Half of a closed head in which a cylinder's rod, two links and a crank turn a clamp's shaft. x runs from the cylinder's face, y from the rod axis toward the shaft, z out from the joint face.

- Cylinder: 25.35 mm pilot, 6 mm long; M8 bolts at y ±28.25, z 28.25
- Shaft: x 125, y 38.1; 39.7 mm thrust washer on z 11.5, then needle bearing 31.75 × 11.1 and 25 × 3 O-ring; 3.3 kN toward +y
- Roller: 25.4 × 10.3, centred at z 16.55, running back 73.6 from x 157.15; 4.4 kN toward −y
- Rod end: 25.4 × 22 mm, stops at x 173.15
- Links and crank: within z 11.1; crank 31.75 long, hub radius 19.5, tip radius 12.2
- Crank's stop block: 11.9 × 8, at x 144, y 57.6, to z 12.9
- Arm: passes at z 26.6
- Release: a 6 mm drift, through the end wall on the rod axis, knocks the toggle open without air; a push-in plug for an 8 mm hole, with a 12 mm head, closes it
- Fixture: four M8 on 30 × 55, two 8 mm dowels between
- 2,500 a year

A deep shell with a flange at one end would be mostly chips from solid, so it is forged in C45 with 5° draft and 1.3 mm of stock on the joint face, the side and the flange. The cavity and the track are milled from the full metal.

The shape follows the loads. The rim is 15 mm high; the bearing boss, the mounting pad and a rib over the roller rise to 26 mm, just under the arm. The cavity is 11.5 mm deep, clear of the links by 0.4 mm, and the track goes on to 22 mm.

The roller presses the track with about 1,170 MPa, so the track is hardened and ground. It is 25.5 mm wide, with all the play on the idle side, so the loaded wall keeps the roller on the rod axis.

Six tapped M6 holes and two tight 6 mm dowel holes join the halves.

CAD program (CadQuery, mm):

```python
"""Left housing. It lies below z = 0, so the brief's z counts downward here; what both halves share is built above z = 0 and then mirrored."""

from math import acos, cos, degrees, radians, sin, sqrt, tan
import cadquery as cq

IN = 25.4
DRILL_POINT = 140
LEAD_IN = 0.5
FLOOR_CORNER = 0.5
DRAFT, FLANGE_DRAFT = 5, 3.3
FORGING_STOCK = 1.3
BLOCK = 3 * IN
TUBE_LENGTH = 35 / 8 * IN
TIE_PITCH = 56.5  # ISO 15552 pattern of a 63 bore
TIE_D = 8
TIE_SPOTS = [(y * TIE_PITCH / 2, z * TIE_PITCH / 2) for y, z in ((1, 1), (-1, 1), (-1, -1), (1, -1))]
SPIGOT = 6
PISTON = 24.5
PISTON_SPARE = 1  # left between the piston and the cylinder's front end when the toggle is locked: the cylinder's lengths have no say in the lock
PILOT_D = 1 * IN
CRANK = 1.25 * IN
SHAFT_RISE = 1.5 * IN
PAST_CENTRE = 0.4  # here the rod end's nose meets the head's end wall, and the clamp stays locked without air
ROLLER_D = 1 * IN
ROD_END_NOSE = 16
SHAFT_X = 125
ROLLER_X = SHAFT_X + CRANK + PAST_CENTRE
SIDE, RIM = 26, 15
BACK, NECK_TOP, CROWN = -BLOCK / 2, 41, 67
SLOPE_FOOT, SLOPE = SHAFT_X - 27, 65
NOSE, NOSE_TOP = SHAFT_X + 60, SHAFT_X + 53
NOSE_BEVEL_X, NOSE_BEVEL_Y = SHAFT_X + 29, -20
RIM_SETBACK = 0.6
BOSS_R = 21.3
RIB_R, RIB_END, PAD_END = 20, SHAFT_X + 33, 82
DISH_X, DISH_LENGTH, DISH_WIDTH, DISH_FLOOR, DISH_DRAFT = 43, 38, 33, 16, 8
FLANGE_TIP, FLANGE_ROOT, FLANGE_TAPER, SIDE_START = 43, 16.5, 15, 15.5
WAIST, WAIST_HALF, EAR_INSIDE = 35, 20, 23.5
FORGED_EDGE = 2
# taps: d, pitch, depth, drill, drill depth
TIE_TAP = (TIE_D, 1.25, 21, 6.8, 23)  # right through the flange
RUN_OUT_X, RUN_OUT_D, RUN_OUT = 21.5, 10.5, 2.5  # pockets in the side for that drill and tap to run out in
RUN_OUT_SPOTS = [(RUN_OUT_X, y) for y, _ in TIE_SPOTS[:2]]
CAVITY, CHANNEL_HALF, CHANNEL_START, CAVITY_END, CAVITY_CORNER = 11.5, 19.5, 7, ROLLER_X + ROD_END_NOSE, 8.5
PILOT_DEPTH = 8
HUB_ROOM_R, HUB_ROOM_FOOT, TIP_ROOM_R = 20.8, SHAFT_X - 30, 13.5
TRACK_PLAY = 0.1  # all on the idle side: the loaded wall carries the rollers on the rod's axis
TRACK_WIDTH, TRACK_FLOOR, TRACK_OVERRUN = ROLLER_D + TRACK_PLAY, 22, 2
RELEASE_D, RELEASE_WALL, RELEASE_RECESS_D = 8, 7.5, 14  # a 6 mm drift knocks the toggle open here without air; also for grease and a depth gauge
RELEASE_X = CAVITY_END + RELEASE_WALL
RELEASE_LIP, RELEASE_GROOVE_D, RELEASE_GROOVE = 2, 9.5, 3
BEARING_D = 1.25 * IN
BEARING_WIDTH = 7 / 16 * IN
SHAFT_RING_SEAT = 30.4
STOP_LENGTH, STOP_HEIGHT, STOP_CORNER, STOP_POCKET, STOP_PLAY = 12, 8, 3.2, 13, 0.1
LUG_HEIGHT = 15.5
STOP_SPOT = (SHAFT_X + 19, SHAFT_RISE + LUG_HEIGHT + STOP_HEIGHT / 2)
ROW = 27.5
SCREW_SPOTS = [(26, ROW), (26, -ROW), (94, -ROW), (SHAFT_X + 19, -ROW), (SHAFT_X + 34, SHAFT_RISE + 20), (86, ROW)]
SCREW_TAP = (6, 1, 17.5, 5, 20)
DOWEL_SPOTS = [(12, ROW), (SHAFT_X, -ROW)]
DOWEL_D = 6
DOWEL_PRESS = 0.02
DOWEL_DEPTH = 8.2
DOWEL_DRILL = 5.8
DOWEL_DRILL_DEPTH = 9.5
MOUNT_X, MOUNT_PITCH, MOUNT_HOLE, MOUNT_DOWEL = 56, 30, 9, 8  # four M8 screws and two 8 mm dowels of the fixture
MOUNT_SPOTS = [(MOUNT_X + x * MOUNT_PITCH / 2, y * ROW) for x, y in ((-1, 1), (1, 1), (1, -1), (-1, -1))]
MOUNT_DOWEL_SPOTS = [(MOUNT_X, ROW), (MOUNT_X, -ROW)]
STROKE = TUBE_LENGTH - 2 * SPIGOT - PISTON - PISTON_SPARE


def turned(points):
    """A round piece about Z, from the (diameter, z) corners of its half section."""
    return cq.Workplane("XZ").polyline([(d / 2, z) for d, z in points]).close().revolve(360, (0, 0, 0), (0, 1, 0))


def round_corners(outline, corners):
    """The sketch with its (x, y, radius) corners rounded."""
    for x, y, radius in corners:
        if radius:
            outline = outline.reset().vertices(cq.selectors.NearestToPointSelector((x, y, 0))).fillet(radius)
    return outline.reset()


def rounded_outline(corners):
    """A sketch through (x, y, radius) corners."""
    points = [(x, y) for x, y, _ in corners]
    return round_corners(cq.Sketch().polygon(points + points[:1]), corners)


def point_length(d):
    return d / 2 / tan(radians(DRILL_POINT / 2))


def stepped_hole(d, depth, drill, drill_depth):
    """The room below z = 0 of a hole with a lead-in, and of the drill that went before it."""
    return turned([(0, 0), (d + 2 * LEAD_IN, 0), (d, -LEAD_IN), (d, -depth), (drill, -depth),
                   (drill, -drill_depth), (0, -drill_depth - point_length(drill))]).val()


def tapped(tap):
    """The room of a tapped hole below z = 0."""
    d, _, depth, drill, drill_depth = tap
    return stepped_hole(d, depth, drill, drill_depth)


def rim_outline():
    slope_top = SLOPE_FOOT + (CROWN - NECK_TOP) / tan(radians(SLOPE))
    back, top = BACK + RIM_SETBACK, NECK_TOP - RIM_SETBACK
    return rounded_outline([(MOUNT_X, back, 0), (NOSE_BEVEL_X, back, 15), (NOSE, NOSE_BEVEL_Y, 20), (NOSE_TOP, CROWN, 20),
                            (slope_top, CROWN, 17), (SLOPE_FOOT, top, 12), (MOUNT_X, top, 0)])


def pad_outline():
    """What stands above the rim: the mounting pad, the rib over the roller track and the bearing boss."""
    boss_front = SHAFT_X + BOSS_R
    boss_back = SHAFT_X - sqrt(BOSS_R**2 - (NECK_TOP - SHAFT_RISE) ** 2)
    pad = (
        cq.Workplane("XY")
        .moveTo(-20, BACK)
        .lineTo(PAD_END, BACK)
        .lineTo(PAD_END, -RIB_R)
        .lineTo(RIB_END, -RIB_R)
        .threePointArc((RIB_END + RIB_R, 0), (RIB_END, RIB_R))
        .lineTo(boss_front, RIB_R)
        .lineTo(boss_front, SHAFT_RISE)
        .threePointArc((SHAFT_X, SHAFT_RISE + BOSS_R), (boss_back, NECK_TOP))
        .lineTo(-20, NECK_TOP)
        .close()
    )
    return round_corners(cq.Sketch().face(pad.val()),
                         [(PAD_END, BACK, 8), (PAD_END, -RIB_R, 6), (boss_front, RIB_R, 6), (boss_back, NECK_TOP, 6)])


def drafted(outline, top):
    """A body from the parting up to top, with the forging's draft."""
    return cq.Workplane("XY", origin=(0, 0, -FORGING_STOCK)).placeSketch(outline).extrude(top + FORGING_STOCK, taper=DRAFT)


def housing_forging():
    """The right half as forged, with stock on the joint face, the side and the flange."""
    side = SIDE + FORGING_STOCK
    heel = -FORGING_STOCK - (FLANGE_TIP + FORGING_STOCK) * tan(radians(FLANGE_DRAFT))
    root, tip = (FLANGE_ROOT - (z - SIDE) * tan(radians(FLANGE_TAPER)) for z in (side, FLANGE_TIP))
    rim = drafted(rim_outline(), RIM).faces(">Z").edges().fillet(FORGED_EDGE)
    dish = (
        cq.Workplane("XY", origin=(DISH_X, 0, DISH_FLOOR))
        .placeSketch(cq.Sketch().rect(DISH_LENGTH, DISH_WIDTH).vertices().fillet(8).reset())
        .extrude(RIM, taper=-DISH_DRAFT)
        .faces("<Z")
        .edges()
        .fillet(2 * FORGED_EDGE)
    )
    profile = rounded_outline([(heel, -FORGING_STOCK, 0), (NOSE, -FORGING_STOCK, 0), (NOSE, side, 0), (root, side, 3),
                               (tip, FLANGE_TIP, 2.5), (-FORGING_STOCK, FLANGE_TIP, 2.5)])
    waist = rounded_outline([(-WAIST_HALF, WAIST, 6), (WAIST_HALF, WAIST, 6), (2 * EAR_INSIDE - WAIST_HALF, 2 * FLANGE_TIP - WAIST, 0),
                             (WAIST_HALF - 2 * EAR_INSIDE, 2 * FLANGE_TIP - WAIST, 0)])
    return (
        cq.Workplane("XZ", origin=(0, BLOCK, 0))
        .placeSketch(profile)
        .extrude(2 * BLOCK)
        .intersect(drafted(pad_outline(), FLANGE_TIP + 1))
        .edges(cq.selectors.NearestToPointSelector((SHAFT_X / 2, NECK_TOP, side)))
        .fillet(FORGED_EDGE)
        .cut(cq.Workplane("YZ", origin=(-FLANGE_ROOT, 0, 0)).placeSketch(waist).extrude(2 * FLANGE_ROOT))
        .cut(dish)
        .edges(cq.selectors.NearestToPointSelector((DISH_X, DISH_WIDTH / 2, side)))
        .fillet(FORGED_EDGE)
        .union(rim)
        .edges(cq.selectors.NearestToPointSelector((SHAFT_X, -RIB_R, RIM)))
        .fillet(FORGED_EDGE)
    )


def polar(radius, angle, centre=(0, 0)):
    return (centre[0] + radius * cos(radians(angle)), centre[1] + radius * sin(radians(angle)))


def cavity_outline():
    """The rod's channel, with room for the crank: two circles a crank's length apart, with their common tangent."""
    hub, tip = (SHAFT_X, SHAFT_RISE), (SHAFT_X + CRANK, SHAFT_RISE)
    touch = degrees(acos((HUB_ROOM_R - TIP_ROOM_R) / CRANK))
    cavity = (
        cq.Workplane("XY")
        .moveTo(CHANNEL_START, -CHANNEL_HALF)
        .lineTo(CAVITY_END, -CHANNEL_HALF)
        .lineTo(CAVITY_END, CHANNEL_HALF)
        .lineTo(*polar(TIP_ROOM_R, 0, tip))
        .threePointArc(polar(TIP_ROOM_R, touch / 2, tip), polar(TIP_ROOM_R, touch, tip))
        .lineTo(*polar(HUB_ROOM_R, touch, hub))
        .threePointArc(polar(HUB_ROOM_R, (touch + 160) / 2, hub), polar(HUB_ROOM_R, 160, hub))
        .lineTo(HUB_ROOM_FOOT, CHANNEL_HALF)
        .lineTo(CHANNEL_START, CHANNEL_HALF)
        .close()
    )
    return round_corners(cq.Sketch().face(cavity.val()),
                         [(CHANNEL_START, -CHANNEL_HALF, CAVITY_CORNER), (CAVITY_END, -CHANNEL_HALF, CAVITY_CORNER),
                          (CAVITY_END, CHANNEL_HALF, CHANNEL_HALF), (HUB_ROOM_FOOT, CHANNEL_HALF, CAVITY_CORNER),
                          (CHANNEL_START, CHANNEL_HALF, CAVITY_CORNER)])


def track_outline(margin=0):
    return (
        cq.Sketch()
        .push([(ROLLER_X - STROKE / 2, TRACK_PLAY / 2)])
        .slot(STROKE + 2 * TRACK_OVERRUN, TRACK_WIDTH + 2 * margin)
        .reset()
    )


def stop_pocket_outline(margin=0):
    """The block lies against the pocket's back; the play is on the crank's side."""
    return (
        cq.Sketch()
        .push([(STOP_SPOT[0], STOP_SPOT[1] - STOP_PLAY / 2)])
        .rect(STOP_LENGTH + 2 * margin, STOP_HEIGHT + STOP_PLAY + 2 * margin)
        .reset()
        .vertices()
        .fillet(STOP_CORNER + margin)
        .reset()
    )


def milled_pocket(outline, depth):
    return cq.Workplane("XY").placeSketch(outline).extrude(depth).faces(">Z").edges().fillet(FLOOR_CORNER)


def pocket_lead_in(outline, level):
    """A 45 degree lead-in from level up; the outline is its wide end."""
    return cq.Workplane("XY", origin=(0, 0, level)).placeSketch(outline).extrude(LEAD_IN, taper=45)


def housing_half():
    """All that the two halves share, as the right one. They meet without a gasket: the head holds grease, not pressure."""
    flange_face = cq.Workplane(cq.Plane(origin=(0, 0, 0), xDir=(0, -1, 0), normal=(-1, 0, 0)))
    side_face = cq.Workplane("XY", origin=(0, 0, SIDE))
    seat_end = CAVITY + BEARING_WIDTH
    side_cut = (
        cq.Workplane("XY")
        .box(NOSE, 2 * CROWN, RIM, centered=(False, True, False))
        .edges("|Y")
        .fillet(FLOOR_CORNER)
        .translate((SIDE_START, 0, SIDE))
    )
    half = (
        housing_forging()
        .intersect(cq.Workplane("XY").box(2 * NOSE, 4 * BLOCK, BLOCK, centered=(False, True, False)))
        .cut(side_cut)
    )
    for outline, depth in ((cavity_outline(), CAVITY), (track_outline(), TRACK_FLOOR), (stop_pocket_outline(), STOP_POCKET)):
        half = half.cut(milled_pocket(outline, depth))
    half = half.cut(pocket_lead_in(track_outline(LEAD_IN), CAVITY)).cut(pocket_lead_in(stop_pocket_outline(LEAD_IN), 0))

    release_recess = (
        cq.Workplane("YZ", origin=(NOSE, 0, 0))
        .circle(RELEASE_RECESS_D / 2)
        .extrude(RELEASE_X - NOSE)
        .faces("<X")
        .edges()
        .fillet(FLOOR_CORNER)
    )
    release_groove = cq.Workplane("YZ", origin=(RELEASE_X - RELEASE_LIP, 0, 0)).circle(RELEASE_GROOVE_D / 2).extrude(-RELEASE_GROOVE)
    half = (
        half.cut(release_recess)
        .copyWorkplane(cq.Workplane("YZ", origin=(RELEASE_X, 0, 0)))
        .cskHole(RELEASE_D, RELEASE_D + 2 * LEAD_IN, 90, RELEASE_WALL)
        .cut(release_groove)
    )

    bore = [(0, CAVITY), (BEARING_D + 2 * LEAD_IN, CAVITY), (BEARING_D, CAVITY + LEAD_IN), (BEARING_D, seat_end), (SHAFT_RING_SEAT, seat_end),
            (SHAFT_RING_SEAT, SIDE - LEAD_IN), (SHAFT_RING_SEAT + 2 * LEAD_IN, SIDE), (0, SIDE)]
    half = half.cut(turned(bore).translate((SHAFT_X, SHAFT_RISE, 0)))

    half = half.copyWorkplane(side_face).pushPoints(MOUNT_SPOTS).hole(MOUNT_HOLE)
    half = half.copyWorkplane(side_face).pushPoints(MOUNT_DOWEL_SPOTS).cskHole(MOUNT_DOWEL, MOUNT_DOWEL + 2 * LEAD_IN, 90)
    half = half.copyWorkplane(side_face).pushPoints(RUN_OUT_SPOTS).hole(RUN_OUT_D, RUN_OUT)

    tie_hole = tapped(TIE_TAP)
    half = half.copyWorkplane(flange_face).cskHole(PILOT_D, PILOT_D + 2 * LEAD_IN, 90, PILOT_DEPTH)
    return half.copyWorkplane(flange_face).pushPoints(TIE_SPOTS[:2]).cutEach(lambda loc: tie_hole.moved(loc), True)


dowel_hole = stepped_hole(DOWEL_D - DOWEL_PRESS, DOWEL_DEPTH, DOWEL_DRILL, DOWEL_DRILL_DEPTH)
screw_hole = tapped(SCREW_TAP)

half = cq.Workplane(obj=housing_half().val().mirror("XY"))
for x, y in DOWEL_SPOTS:
    half = half.cut(cq.Workplane(obj=dowel_hole.translate(cq.Vector(x, y, 0))))
for x, y in SCREW_SPOTS:
    half = half.cut(cq.Workplane(obj=screw_hole.translate(cq.Vector(x, y, 0))))

result = half
```
